- Holds a switch on TH35-7.5 rail by the lower lip, snaps on by itself and is drawn down by a screwdriver from below.
- Datum: the lower edge of the base's 35.5 mm rail recess, and the plane of the base's back.
- Rail: hung on the fixed upper hook, its lower edge lies 0.5 mm above the datum. The lip occupies 4 to 5 mm from the plane.
- Guide in the nylon base: 13.2 mm wide and 5 mm deep, widening to 16 mm beyond 1.6 mm from the plane. It runs out through the body's bottom edge, 20 mm below the datum.
- A fixed peg in the guide, 5 mm wide, stands 15 to 18 mm below the datum and 2 to 5 mm from the plane.
- The return spring, 3.4 mm across and 12 mm long as fitted, pushes up from the peg: 7.4 N at rest, 2.1 N/mm.
- The latch goes in from the recess and must then stay in. The recess walls take the handle's torque.
- Indoors; 60,000 a year.

The latch must slide, spring back and stay in the base without a further part. I mould it in acetal, which slides well on a nylon base and bends without cracking.

The nose reaches 2.4 mm above the datum and is bevelled, so the rail's lip pushes it down. A shoulder at 0.8 mm meets the rail's edge 0.3 mm early, and the spring then presses with 3.8 × 2.1 = 8 N. That leaves 1.6 mm of nose behind the lip. The latch can be drawn 2.5 mm before its heel meets the peg, which frees the rail wherever it sits in the recess.

Wings 15.6 mm wide run in the wider part of the guide and keep the latch from falling out at the back. Barbs on a 1.6 mm tail snap over the body's bottom edge. They bend the 7.5 mm long tail by 1 mm, a strain of 1.5 × 1.6 × 1 / 7.5² = 4.3%, once.

The tail ends 5 mm below the body, with an 8.5 × 1.6 mm slot for the screwdriver.

The model, in FreeCAD:

```python
"""Rail latch."""

import FreeCAD as App
import Part
from FreeCAD import Vector

WEB = 1.2
WALL = 1.6
RIB = 2
PLAY, FIT = 0.2, 0.1
HEIGHT = 75.5
END = HEIGHT / 2
FLOOR_Z = 7
RAIL_H = 35.5
RAIL_Z = 5
LIP_SLOT = 1.2
LATCH_W = 12.8
LATCH_L = 25
LATCH_WING = 1.4
WING_L = 12
WING_Z = 1.8
LATCH_TRAVEL = 2.5
LATCH_GRIP = 0.8
LATCH_REACH = 2.4
LATCH_BARB = 1
PEG_Y = -15
PEG_W = 5
LATCH_SPRING = (0.5, 3.4, 12, 15.5, 12)


def block(x, y, z):
    """A box between limits; a single number is a width about the middle."""
    spans = [s if isinstance(s, tuple) else (-s / 2, s / 2) for s in (x, y, z)]
    return Part.makeBox(*(b - a for a, b in spans), Vector(*(a for a, b in spans)))


top, lip, heel, out = RAIL_Z - PLAY, RAIL_Z - LIP_SLOT, PEG_Y + LATCH_TRAVEL, RAIL_H / 2 - END

# a lead-in, a shoulder that presses on the rail's edge, and barbs on a springy tail
profile = [(-LATCH_L, PLAY), (0, PLAY), (LATCH_REACH, lip - 0.5), (LATCH_REACH, lip), (LATCH_GRIP, lip), (LATCH_GRIP, top),
           (heel, top), (heel, WING_Z), (out, WING_Z), (out, RAIL_Z + LATCH_BARB), (out - 0.5, RAIL_Z + LATCH_BARB),
           (out - WALL, top), (out - WALL, WING_Z), (-LATCH_L, WING_Z)]
points = [Vector(-LATCH_W / 2, y, z) for y, z in profile]
latch = Part.Face(Part.makePolygon(points + points[:1])).extrude(Vector(LATCH_W, 0, 0))
latch = latch.fuse(block(LATCH_W + 2 * LATCH_WING, (-WING_L, 0), (WING_Z, top))).removeSplitter()

pocket = LATCH_SPRING[1] + FIT
latch = latch.cut(block(pocket + PLAY, (PEG_Y - PLAY, PEG_Y + LATCH_SPRING[4]), (top - pocket, top)))
latch = latch.cut(block(PEG_W + 2 * PLAY, (-LATCH_L, heel), (WING_Z, FLOOR_Z)))  # way for the base's peg
core_x = (LATCH_W - 2 * WEB - RIB) / 2
for x in (-core_x, core_x):  # cored out
    latch = latch.cut(block((x - RIB / 2, x + RIB / 2), (heel + RIB, -RIB), (WING_Z, top)))

# screwdriver slot
y, r = 2.3 - LATCH_L, WALL / 2
x = 8.5 / 2 - r
slot = Part.Wire([
    Part.LineSegment(Vector(-x, y - r, 0), Vector(x, y - r, 0)).toShape(),
    Part.Arc(Vector(x, y - r, 0), Vector(x + r, y, 0), Vector(x, y + r, 0)).toShape(),
    Part.LineSegment(Vector(x, y + r, 0), Vector(-x, y + r, 0)).toShape(),
    Part.Arc(Vector(-x, y + r, 0), Vector(-x - r, y, 0), Vector(-x, y - r, 0)).toShape(),
])
latch = latch.cut(Part.Face(slot).extrude(Vector(0, 0, FLOOR_Z)))

result = latch.removeSplitter()
Part.show(result)
```
